The window port of an ultra-high vacuum chamber seals on a copper gasket. A bolt ring takes the screws; the part wanted here lies inside that ring, bites the gasket and joins the port's tube tightly.

All depths are measured from the flange face.

- **Gasket:** 2 mm thick, half of it on this side of the face. The ISO 3669 CF63 knife tip is 77.2 mm across, at 0.65 mm.
- **Bolt ring:** seat 82.5 mm across with its floor at 10.5 mm; the hole through the floor is 63.9 mm.
- **Tube:** 304L, 63.5 mm outside and 60.3 mm inside, ending at 8 mm.
- **Load:** about 350 N per mm of knife, an estimate. It must not pass through the joint with the tube.
- **Service:** 1e-8 mbar, helium leakage below 1e-9 mbar l/s, bakes at 150 °C, no gas trapped on the vacuum side.
- **Supply:** 50 a year from a small shop whose lathes have no face-grooving tools.

In a one-piece flange only 2.65 mm lies between the knife tip and the recess wall, too little for an ordinary turning tool. On a separate insert the outer flank runs out at the rim, so a single-point tool reaches both sides of the knife. The knife is cut last.

That flank falls at 20° and pushes the copper outward against the ring's wall, which traps it. The tip bites 0.35 mm. The floor inside it lies 1.2 mm deep, 0.2 mm clear of the gasket, so only the knife presses.

The insert is 82.4 mm across, with 0.1 mm of play to keep the knife central, and a 0.3 mm chamfer leads it in. Its back rests on the ring's floor at 350 x π x 77.2 N/2,050 mm² = 41 MPa. The load thus bypasses the weld.

A 2.5 mm deep socket in the back takes the tube, which bottoms there and is welded from inside, leaving no gap open to the vacuum.

304L welds to the tube and bites copper; plain aluminium is too soft.

CAD program (OpenSCAD, mm):

```openscad
// Front knife insert.

$fn = 192;
eps = 0.01;

STOCK_PLAY = 0.4;    // round a tube as drawn
INSERT_PLAY = 0.1;   // round a knife insert
FRONT_D = 63.5;      // 2 1/2 inch tube
SMALL_EDGE = 0.3;    // lead-in chamfer at the insert's back

// CF63
thick = 17.5;
recess = 82.5;
knife = 77.2;
bore = 61.2;
seat = 10.5;
socket = 9.5;

KNIFE_DEPTH = 0.65;
FLOOR_DEPTH = 1.2;
KNIFE_FLANK = 20;    // outer flank, degrees from the face
KNIFE_BACK = 20;     // inner flank, degrees from the axis

socket_d = FRONT_D + STOCK_PLAY;
tip = knife / 2;
rim = (recess - INSERT_PLAY) / 2;

// Points [r, z] of an insert's face: the bore, the knife's foot, its tip, and the rim.
knife_section = [
    [bore / 2, -FLOOR_DEPTH],
    [tip - (FLOOR_DEPTH - KNIFE_DEPTH) * tan(KNIFE_BACK), -FLOOR_DEPTH],
    [tip, -KNIFE_DEPTH],
    [rim, -KNIFE_DEPTH - (rim - tip) * tan(KNIFE_FLANK)]
];

module insert() {
    difference() {
        rotate_extrude()
            polygon(concat(knife_section, [
                [rim, -seat + SMALL_EDGE],
                [rim - SMALL_EDGE, -seat],
                [bore / 2, -seat]
            ]));

        // tube socket
        translate([0, 0, -thick])
            cylinder(d = socket_d, h = socket);
    }
}

insert();
```
